Each arm of a drone ends in a position lamp. Please design its clear or tinted cover.

Measure outwards from the vertical motor axis, with heights from the arm's axis. The cover stands on a floor plate at -12.5 mm. The plate's sides run from (22, ±27.5) to (45, ±21.5), and its front is an arc of 50 mm radius round the motor axis with rounded corners. Behind the cover is an upright wall of 36.6 mm radius, 7.5 mm high above the axis. The cover is bonded to these.

The lamp board stands upright, 28 mm wide, from -10.5 to 3.5 mm, with its front face 40.1 mm out. It uses 0.3 W. Light must leave to the front and both sides.

The cover gets sun, rain, grit and knocks in transport, from -10 to 40 °C. Six per aircraft makes 900 a year.

With floor and rear wall already there, the cover needs only a roof, a front and two sides. That makes an open shell, which leaves a simple two-part mould straight upwards. At 900 a year I injection mould it in smoked polycarbonate, which takes knocks and passes the light. It must be a UV-stabilised grade, as the plain one yellows and turns brittle in the sun.

The wall is 1.5 mm throughout, so it fills and cools evenly. The sides draft by 3°. The rear edges lean by about 1° so that they release as well. The roof follows the 36.6 mm wall with about 0.5 mm to spare and the sides stop up to 2.6 mm short of it, so the glue has to fill those gaps.

The roof's top is at 6.5 mm, which leaves 1.5 mm above the lamp board and keeps it below the rear wall's edge. The front stands about 8 mm ahead of the lamp board. Upright corners have 5 mm radii and the top edge 2.5 mm, which leaves no sharp corner to chip.

The mould parts at the lower rim and round the open rear. There the core must run on behind the cover, with the same 3° flanks and flat top as inside it, and the upper half shuts on these. If the halves met at the rear edges' 1° instead, they would scrape, wear and let flash through. The joint is hidden on the floor plate and in the glue.

CAD program (CadQuery, mm):

```python
"""Lamp lens."""

import math
import cadquery as cq

LAMP_R, LAMP_BACK, LAMP_END, LAMP_WALL, LAMP_FLOOR, LAMP_TOP, LAMP_DRAFT = 50, 36.7, 28.5, 1.5, -12.5, 6.5, 3
LAMP_PLAN = [(22, -27.5), (55, -19), (55, 19), (22, 27.5)]


def lamp_outline(z, inset=0):
    # the slanted sides run out to the circle of the lamp's front
    (x0, y0), (x1, y1) = LAMP_PLAN[3], LAMP_PLAN[2]
    slope = (y0 - y1) / (x1 - x0)
    rise = y0 + slope * x0
    x = (rise * slope + math.sqrt(LAMP_R**2 * (1 + slope**2) - rise**2)) / (1 + slope**2)
    y = rise - slope * x
    plan = (
        cq.Workplane("XY", origin=(0, 0, z))
        .moveTo(*LAMP_PLAN[0])
        .lineTo(x, -y)
        .threePointArc((LAMP_R, 0), (x, y))
        .lineTo(*LAMP_PLAN[3])
        .close()
    )
    outline = plan.val().fillet2D(5, plan.vertices(">X").vals())
    return outline.offset2D(-inset)[0] if inset else outline


def lens_skin(inset=0):
    return (
        cq.Workplane("XY")
        .add(lamp_outline(LAMP_FLOOR, inset))
        .toPending()
        .extrude(LAMP_TOP - LAMP_FLOOR - inset, taper=LAMP_DRAFT)
        .faces(">Z")
        .edges()
        .fillet(2.5 - inset)
    )


back = cq.Workplane(obj=cq.Solid.makeCone(LAMP_BACK, LAMP_BACK + 0.4, 20, cq.Vector(0, 0, LAMP_FLOOR)))
front = (
    cq.Workplane(cq.Plane(origin=(LAMP_END, 0, LAMP_FLOOR), xDir=(0, 1, 0), normal=(1, 0, -0.02)))
    .rect(100, 100)
    .extrude(50)
)

result = lens_skin().cut(lens_skin(LAMP_WALL)).cut(back).intersect(front)
```
